Two of these gears, meshing with each other, turn a drive through 90° at equal speed inside a robot's wrist, and each wrist has two such pairs. The gear sits on a 15 mm shaft end with a 5 × 5 × 14 mm key, sunk 3 mm. Measured from the point where the axes cross, the shaft ends at 17 mm and its shoulder stands at 34 mm; a shim of 0.2 to 0.8 mm goes between shoulder and gear, and a 20 mm washer with an end screw clamps the gear. Seats are either 15.02 or 14.99 mm. The space is 50 mm across, but one gear of each pair goes in on its shaft through a 44 mm bore. The peak is 21 N m, at up to 3,100 rpm, in grease. The maker can cut only straight bevel teeth and can't grind them. It needs 6,000 a year.

With equal speeds both gears can be the same piece. I choose 16 teeth of module 2.5, a 40 mm pitch diameter; over the tips it is 42.8 mm, inside the 50 mm space, and it passes the 44 mm bore with 0.6 mm all round.

The teeth are straight, 7 mm wide and stubbed to 2 mm above the pitch cone. At 21 N m the force at mid-face is 21 / 0.0175 = 1,200 N, which gives roughly 240 MPa at the root. That calls for case-hardened 16MnCr5. Each tooth is thinned by 0.05 mm, since hardening moves flanks that nobody grinds.

The 26 mm hub ends 33.5 mm from the crossing point, so a 0.5 mm shim is the middle setting. The bore is 17 mm long and stands 0.5 mm proud of the shaft end, which makes the washer clamp the gear and not the shaft.

A ground 15 mm bore is a light press on one seat and a push fit on the other. The blank is turned, the keyway broached and the teeth milled.

The part in CadQuery (millimetres):

```python
"""Twist mitre. The axes cross at the origin, and the gear lies below it: its hub ends at z = -33.5."""

import math
import cadquery as cq


def polar(radius, angle):
    return radius * math.cos(math.radians(angle)), radius * math.sin(math.radians(angle))


LEAD_IN = 0.5
STUB = 15  # shaft diameter; this gear sits on STUB
KEY_WIDTH, KEY_HEIGHT, KEY_SUNK = 5, 5, 3  # DIN 6885-1
KEY_ROOM = 0.2  # over its back, in the hub
PRESSURE_ANGLE = 20
WRIST_THINNING = 0.05
MITRE_MODULE, MITRE_ADDENDUM, MITRE_DEDENDUM = 2.5, 2, 2.7
SHIM = 0.5  # chosen at assembly from 0.2 to 0.8, to set a mitre pair's backlash or a bearing pair's preload
COUNT, FACE, BACK = 16, 7, 25  # teeth, face width, apex to back face
HUB, HUB_LENGTH = 26, 9 - SHIM
BORE_LENGTH = 17.5 - SHIM
PITCH_RADIUS = MITRE_MODULE * COUNT / 2
TOE = 1 - FACE / (PITCH_RADIUS * math.sqrt(2))  # share of the way from the apex to the heel


def half_tooth(module, count, radius, thinned):
    """Half the angle, in degrees, that an involute tooth takes at a radius."""
    pitch, pressure = module * count / 2, math.radians(PRESSURE_ANGLE)
    there = math.acos(min(1, pitch * math.cos(pressure) / radius))
    return math.degrees((math.pi / 2 * module - thinned) / (2 * pitch) + math.tan(pressure) - pressure - math.tan(there) + there)


def on_cone(height, share=1):
    """(radius, z) of a point so high above the pitch cone, at a share of the way from the apex (z = 0) to the heel."""
    return share * (PITCH_RADIUS + height / math.sqrt(2)), share * (height / math.sqrt(2) - PITCH_RADIUS)


def mitre_blank():
    """The half section of the gear's blank, as (radius, z)."""
    end = -BACK - HUB_LENGTH
    front = end + BORE_LENGTH
    rim = on_cone(-MITRE_DEDENDUM - 1)
    tip = on_cone(MITRE_ADDENDUM, TOE)
    return [
        (HUB / 2 - LEAD_IN, end),
        (HUB / 2, end + LEAD_IN),
        (HUB / 2, -BACK),
        (rim[0], -BACK),
        rim,
        on_cone(MITRE_ADDENDUM),
        (tip[0] + 0.3, tip[1] - 0.3),
        (tip[0] - 0.3, tip[1] - 0.3),
        (tip[0] + front - tip[1], front),
        (STUB / 2 + LEAD_IN, front),
        (STUB / 2, front - LEAD_IN),
        (STUB / 2, end + LEAD_IN),
        (STUB / 2 + LEAD_IN, end),
    ]


def mitre_flank(heights):
    """Points at the heel on one flank of the gap that lies on +x."""
    count, points = COUNT * math.sqrt(2), []
    for height in heights:
        radius, z = on_cone(height)
        angle = 180 / COUNT - math.sqrt(2) * half_tooth(MITRE_MODULE, count, MITRE_MODULE * count / 2 + height, WRIST_THINNING)
        points.append(cq.Vector(*polar(radius, angle), z))
    return points


def mitre_gap():
    """The gap between two teeth that lies on +x."""
    flank = mitre_flank([-MITRE_DEDENDUM + (MITRE_DEDENDUM + MITRE_ADDENDUM + 0.4) * k / 6 for k in range(7)])
    ends = []
    for share in (TOE - 0.04, 1.04):
        left = [p * share for p in flank]
        right = [cq.Vector(p.x, -p.y, p.z) for p in left]
        ends.append(cq.Wire.assembleEdges([
            cq.Edge.makeSpline(left),
            cq.Edge.makeLine(left[-1], right[-1]),
            cq.Edge.makeSpline(right[::-1]),
            cq.Edge.makeLine(right[0], left[0]),
        ]))
    return cq.Solid.makeLoft(ends, True)


wheel = cq.Workplane("XZ").polyline(mitre_blank()).close().revolve(360, (0, 0, 0), (0, 1, 0))

gap = cq.Workplane(obj=mitre_gap())
for k in range(COUNT):
    wheel = wheel.cut(gap.rotate((0, 0, 0), (0, 0, 1), 360 / COUNT * k))

keyway_top = STUB / 2 - KEY_SUNK + KEY_HEIGHT + KEY_ROOM
keyway = cq.Workplane("XY").box(keyway_top, KEY_WIDTH, 400, centered=(False, True, True))

result = wheel.cut(keyway)
```
